This is the body-side half of a toy robot's left upper arm; depths run from its seam toward the body, heights from the shoulder axis, and the outer half's screw bosses stand at 13 and -31.5 mm. It turns on a 13.4 mm hub ending at depth 9.3, against a fixed bearing face at 15.6 whose post (radii 8.5 to 13.4, 32° wide, centred 45° below rearward) must stop it 1° behind hanging and 72° forward, and it guides a plunger 4.2 wide, 4 thick and 9.5 long, centred at depth 7.2 with its tip 7.1 below the axis, whose 4.2 mm spring is 11.5 free and 8.5 fitted and which passes 0.26 N m. The plunger's nose rests in a notch, 1.3 deep, of a 16 mm star wheel, 4.2 thick, on the hub's end. A 14 mm lens looks forward from the seam, 6° up; at -43 a 6.6 mm elbow stub enters, the forearm's cheek lies at depth 4.6, and a 2.4 mm link passes behind; 100,000 a year.

The arm's whole torque passes through the plunger, so its guide comes first. Two 1.2 mm walls stand 4.5 mm apart from 10 mm below the axis. At slip the star pushes the nose aside with 0.26 N m / 7.4 mm = 35 N. The plunger levers on its tail, 16.6 mm below the axis, so the mouth bears 35 × 9.2 / 6.6 = 49 N. A 1 mm brace therefore runs from each to the shell's side, sloping down by 40° to pass the bearing's post. A ramp at the lower end squeezes the spring as the assembler pushes it in.

The hub runs in a 13.7 mm hole. Round it, a slot for the post spans about 106°: the post's 32°, the 73° of travel and a little play. Its ends are the arm's stops.

The elbow end is a tongue of 8 mm radius, 4.4 mm deep, which leaves 0.2 mm to the forearm's cheek. A box behind the arm above it covers the link. Half the lens's socket lies in the seam, so closing the arm traps the lens.

Moulded ABS suits this much detail in one piece. Screw wells are on this side, where the body hides them.

The model, in CadQuery:

```python
"""Left upper arm inner.

The origin is the shoulder axis at the seam; x (u) runs to the rear and y (v) up. The shell is drawn with its depth h along +z
and mirrored at the end, so that the finished part's depth runs along -z. Where a comment on the sizes says z, it means the height v.
"""

import math
import cadquery as cq

WALL = 1.6
RIB = 1.2
LEAN = math.tan(math.radians(1))  # draft
BORE_LEAN = math.tan(math.radians(0.6))  # draft in wells and seats
SHUT_LEAN = math.tan(math.radians(3.5))  # draft of an opening's edge, beside which the mould's halves shut on each other
EDGE_R, ROOM_R, ROOT_R = 0.3, 1.1, WALL / 2  # the least radius of a corner, outside and in a room; the radius where two walls meet
PLAY = 0.2  # between mouldings that move
DEEP = 42  # past the top of every shell
CLEAR_D, BOSS_D, WELL_D, POST_D = 2.5, 4.8, 5, 7.2  # clearance hole, boss, well for the head, its post
SPIGOT, WELL_FLOOR = 1, 2.4  # a boss enters the well's post by 1; the screw's head bears 2.4 above the seam
SHOULDER_X = 55.2
UPPER_ARM = 43
SHOULDER_RANGE = (-1, 72)  # between its stops; the crank swings it by 69
ELBOW_CRANK = 8.6
LINK_DROP = 45
SHOULDER_LENS_D, SHOULDER_LENS_SEAT, SHOULDER_LENS_TILT = 14, 15.9, 6
LENS_KEY = 2
BALL = [(19.4, -0.5), (18.5, 8), (16.3, 15.4)]  # radius, h
LENS_RING = [(0, 11), (13, 11), (12.3, 15.2), (9.5, 19.3), (0, 19)]  # radius, place along the lens's axis
LENS_SOCKET = [(0, -4.2), (6.6, -4.2), (6.6, -1.5), (8.35, -1.25), (8.35, 0.05), (7.2, 0.25), (7.2, 1.7), (8.9, 3.6), (8.9, 6), (0, 6)]
DELTOID, DELTOID_H = [(-12.5, -6), (12.5, -6), (11.5, -23), (9.5, -27.6), (-9.5, -27.6), (-11.5, -23)], 13.2
ARMPIT, ARMPIT_H = [(-13, -3), (13, -3), (12.5, -13), (7, -18), (-7, -18), (-12.5, -13)], 15.2
TONGUE_R, SHANK_H = 8, 4.4  # the elbow's tongue, which the forearm's cheeks hold
SHANK_WINDOW, SHANK_WINDOW_H = [(-9, -34), (-4.6, -34), (-4.6, -28.6), (-9, -28.6)], 2
ARM_SCREWS = [(0, 13), (0, -31.5)]
HUB_D = 13.4
HUB_X = 45.9
POST = (8.5, 13.4)
POST_HALF = 16
ELBOW_EYE_D = 6.4
LINK_COVER, LINK_KEEPER = [(0, -8), (14.2, -8), (13, -31.2), (0, -31.2)], -19  # behind the shank; the z of a rib in it
STAR_R = 8
STAR_H = 4.2
CLICK_DEPTH, NOSE_R, PLUNGER, CLICK_WAY = 1.3, 1, (4.2, 4, 8.5), 4.5
CLICK_MOUTH, BRACE_T, BRACE_L, BRACE_DROP = 10, 1, 12, 40  # the way's braces slope down past the bearing's post
NOSE_AT = STAR_R - CLICK_DEPTH + NOSE_R * math.sqrt(2)
SPRING_FITTED = 8.5
SPRING_FREE = 11.5
SPRING_SEAT = NOSE_AT + PLUNGER[2] + SPRING_FITTED
ELBOW_PIN_D = 6.6


def polar(r, degrees, about=(0, 0)):
    return about[0] + r * math.cos(math.radians(degrees)), about[1] + r * math.sin(math.radians(degrees))


def both(half):
    """A symmetric outline from its right half."""
    return [*half, *((-u, v) for u, v in reversed(half) if u)]


def square(u0, u1, v0, v1):
    return [(u0, v0), (u1, v0), (u1, v1), (u0, v1)]


def outline(points, h=0.0, inset=0.0, r=0.0, least=EDGE_R):
    """A closed wire at height h, moved in by inset; its corners are rounded by r, and keep the least radius as they move in."""
    area = sum(a[0] * b[1] - b[0] * a[1] for a, b in zip(points, [*points[1:], points[0]]))
    points = [cq.Vector(u, v, h) for u, v in (points if area > 0 else points[::-1])]
    ways = [((p - points[k - 1]).normalized(), (points[(k + 1) % len(points)] - p).normalized()) for k, p in enumerate(points)]
    corners = [(p + cq.Vector(-(a + b).y, (a + b).x, 0) * (inset / (1 + a.dot(b))), a, b)
               for p, (a, b) in zip(points, ways) if a.dot(b) < 1 - 1e-9]
    if not r:
        return cq.Wire.makePolygon([p for p, _, _ in corners], close=True)
    arcs = []
    for k, (p, a, b) in enumerate(corners):
        half = math.acos(a.dot(b)) / 2
        room = 0.45 * min((p - corners[k - 1][0]).Length, (p - corners[(k + 1) % len(corners)][0]).Length)
        run = min(max(r - math.copysign(1, a.cross(b).z) * inset, least) * math.tan(half), room)
        arcs.append((p - a * run, p + (b - a).normalized() * (run * math.tan(half / 2)), p + b * run))
    return cq.Wire.assembleEdges([edge for k, arc in enumerate(arcs)
                                  for edge in (cq.Edge.makeLine(arcs[k - 1][2], arc[0]), cq.Edge.makeThreePointArc(*arc))])


def lofted(wires):
    return cq.Workplane(obj=cq.Solid.makeLoft(wires, True))


def prism(points, h0, h1, inset=0.0, r=0.0, lean=LEAN, true_at=0.0, bevel=0.0, least=EDGE_R):
    """An outline raised from h0 to h1 with draft; it has its sizes at the height true_at."""
    levels = [(h0, 0), (h1 - bevel, 0), (h1, bevel)] if bevel else [(h0, 0), (h1, 0)]
    return lofted([outline(points, h, inset + more + lean * (h - true_at), r, least) for h, more in levels])


def rib(points, h0):
    return prism(points, h0, DEEP, lean=-BORE_LEAN, true_at=h0)


def pin(at, d, h0, h1, lean=0.0):
    """A round pin, d across at h0; it narrows upward by lean."""
    base = cq.Vector(*at, h0)
    if lean:
        return cq.Workplane(obj=cq.Solid.makeCone(d / 2, d / 2 - lean * (h1 - h0), h1 - h0, base))
    return cq.Workplane(obj=cq.Solid.makeCylinder(d / 2, h1 - h0, base))


def sector(radii, angles, h0, h1, lean=BORE_LEAN):
    """A piece of a ring round the origin; it has its sizes at h0."""
    def ring(h):
        less, (first, last) = lean * (h - h0), angles
        inner, outer = ([cq.Vector(*polar(r, a), h)
                         for a in (first + math.degrees(less / r), (first + last) / 2, last - math.degrees(less / r))]
                        for r in (radii[0] + less, radii[1] - less))
        return cq.Wire.assembleEdges([cq.Edge.makeThreePointArc(*outer), cq.Edge.makeLine(outer[-1], inner[-1]),
                                      cq.Edge.makeThreePointArc(*inner[::-1]), cq.Edge.makeLine(inner[0], outer[0])])
    return lofted([ring(h0), ring(h1)])


def above(body, h=0.0):
    return body.intersect(cq.Workplane("XY", origin=(0, 0, h)).box(100, 100, 50, centered=(True, True, False)))


def spun(profile):
    """A profile (radius, place) turned about the v axis, with its own seam underneath."""
    plane = cq.Plane(origin=(0, 0, 0), xDir=(0, 0, -1), normal=(1, 0, 0))
    return cq.Workplane(plane).polyline(profile).close().revolve(360, (0, 0), (0, 1))


def on_lens_axis(body):
    """Turns a body from the v axis to the shoulder lens's axis, which looks forward and a little up."""
    return body.rotate((0, 0, 0), (0, 0, 1), 90 - SHOULDER_LENS_TILT)


def ball(wall=0.0):
    """The shoulder's barrel and dome."""
    size = 1 - wall / BALL[0][0]
    low, middle, high = [(r * size, h * size) for r, h in BALL]
    dome = (
        cq.Workplane("XZ")
        .moveTo(*low)
        .threePointArc(middle, high)
        .lineTo(0, high[1])
        .lineTo(0, low[1])
        .close()
        .revolve(360, (0, 0), (0, 1))
    )
    return above(dome, -0.3 if wall else 0)


def shank(wall=0.0):
    base, top = -0.3 if wall else 0, SHANK_H - wall
    d, length = 2 * (TONGUE_R - 1.6 * wall), UPPER_ARM - 20
    narrow = d - 2 * BORE_LEAN * (top - base)
    return (
        cq.Workplane("XY", origin=(0, length / 2 - UPPER_ARM, base))
        .slot2D(length + d, d, 90)
        .workplane(offset=top - base)
        .slot2D(length + narrow, narrow, 90)
        .loft(ruled=True)
    )


def upper_arm(wall=0.0):
    """Shoulder ball, deltoid, and the elbow's tongue, with the link's way behind it; with wall, the room in them."""
    base, least = (-0.3, ROOM_R) if wall else (0, EDGE_R)
    tongue = shank(wall)
    cover = prism(LINK_COVER, base, SHANK_H - 0.2 - wall, wall, r=1.5, least=least)
    if wall:
        tongue = tongue.faces(">Z").edges().fillet(ROOT_R)
        cover = cover.faces(">Z").edges().fillet(ROOT_R)
    others = (
        cq.Workplane("XY")
        .add(prism(DELTOID, base, DELTOID_H - wall, wall, r=5, bevel=3.4 - 0.5 * wall))
        .add(tongue)
        .add(cover)
        .add(prism(ARMPIT, base, ARMPIT_H - wall, wall, r=6, lean=0.04))
    )
    return ball(wall).union(others)


lens_ring = spun(LENS_RING).edges("%CIRCLE").fillet(0.6)
skin = upper_arm().union(above(on_lens_axis(lens_ring).translate((0, 0, -0.3))))
room = upper_arm(WALL)

dents = cq.Workplane("XY")  # wells, windows and grooves, open to the outside
ribs = cq.Workplane("XY")  # ribs and bosses that stand in the room
notches = cq.Workplane("XY")  # openings and bores, open toward the seam

# the shoulder lens's socket, which ends outside the wall on a leaning face
seat = SHOULDER_LENS_SEAT
ribs.add(on_lens_axis(prism(square(-12, 12, seat - 2.6, 25), -2, DEEP, lean=-LEAN)))
key = prism(square(-LENS_KEY / 2 + 0.1, LENS_KEY / 2 - 0.1, seat - 2, seat + 1), SHOULDER_LENS_D / 2 + 0.3, 12, lean=0)
mouth = cq.Plane(origin=(0, LENS_RING[3][1], LENS_RING[3][0]), xDir=(1, 0, 0), normal=(0, 1, SHUT_LEAN))
socket = (
    spun([(r, seat + v) for r, v in LENS_SOCKET])
    .translate((0, 0, -0.1))
    .cut(cq.Workplane(mouth).rect(60, 60).extrude(20))
    .cut(key)
)
notches.add(on_lens_axis(socket))

# the elbow pin's hole, with a chamfer of 0.3
elbow, eye_d = (0, -UPPER_ARM), ELBOW_PIN_D + 0.3
dents.add(pin(elbow, eye_d, SHANK_H - WALL - 0.5, DEEP))
dents.add(pin(elbow, eye_d - 0.2, SHANK_H - 0.4, SHANK_H + 0.1, lean=-1))
notches.add(prism(SHANK_WINDOW, -1, SHANK_WINDOW_H))

# wells for the screws' heads
for at in ARM_SCREWS:
    ribs.add(pin(at, POST_D, -2, DEEP, -BORE_LEAN).cut(pin(at, BOSS_D + PLAY, -3, SPIGOT)))
    dents.add(pin(at, WELL_D, WELL_FLOOR, DEEP, -BORE_LEAN).union(pin(at, CLEAR_D, SPIGOT - 0.3, WELL_FLOOR)))

# the hub's bearing
star = SHOULDER_X - HUB_X
ribs.add(pin((0, 0), HUB_D + 3, star + PLAY, DEEP, -LEAN))
notches.add(pin((0, 0), HUB_D + 0.3, star - 1, BALL[-1][1] + 0.5, BORE_LEAN))

# two walls and an end that guide the plunger; a ramp squeezes its spring as it is pushed down into them
floor, start = star - STAR_H / 2 + CLICK_WAY / 2, star - STAR_H - 0.6
half, squeeze = CLICK_WAY / 2, SPRING_FREE - SPRING_FITTED + PLAY
# the walls drive the arm, so a brace runs from the mouth of each to the shell's side
lip, crotch = (half + RIB, -CLICK_MOUTH), (half + RIB, -CLICK_MOUTH - BRACE_T / math.cos(math.radians(BRACE_DROP)))
brace = [lip, polar(BRACE_L, -BRACE_DROP, lip), polar(BRACE_L, -BRACE_DROP, crotch), crotch]
walls = both([(half, -SPRING_SEAT), (half, -CLICK_MOUTH), *brace, (half + RIB, -SPRING_SEAT - RIB)])
ribs.add(prism(walls, start, DEEP, lean=-BORE_LEAN, true_at=floor))
ribs.add(rib(square(-0.5, 0.5, -SPRING_SEAT - 3, -CLICK_MOUTH), floor))
ribs.add(rib(square(-0.8, 0.8, -SPRING_SEAT - squeeze - 0.5, -SPRING_SEAT - 0.1), PLAY))
notches.add(lofted([outline(square(-half - 0.1, half + 0.1, -SPRING_SEAT - squeeze, 1 - SPRING_SEAT), 0),
                    outline(square(-half, half, -SPRING_SEAT, 0.8 - SPRING_SEAT), start + PLAY)]))

# the ends of the slot for the bearing's post are the shoulder's stops; the link and its crank pin leave at the back
ends = [angle - LINK_DROP + way * (POST_HALF + 0.4) for angle, way in zip(SHOULDER_RANGE, (-1, 1))]
notches.add(sector((POST[0] - 0.3, POST[1] + 0.3), ends, star - 1, BALL[-1][1] + 0.5))
notches.add(prism(square(4.2, LINK_COVER[2][0] - WALL, 5 - UPPER_ARM, LINK_KEEPER - 4), -1, SHANK_H - WALL - 0.05,
                  lean=SHUT_LEAN, true_at=2))
notches.add(sector((ELBOW_CRANK - ELBOW_EYE_D / 2 - 0.5, 11.5), (-74, 74), -1, SHANK_H + 0.5, SHUT_LEAN)
            .translate((0, -UPPER_ARM, 0)))

# the skin, less its dents and its hollow
hollow = room.cut(ribs).union(notches)
shell = skin.cut(dents).cut(hollow)

result = shell.mirror("XY")
```
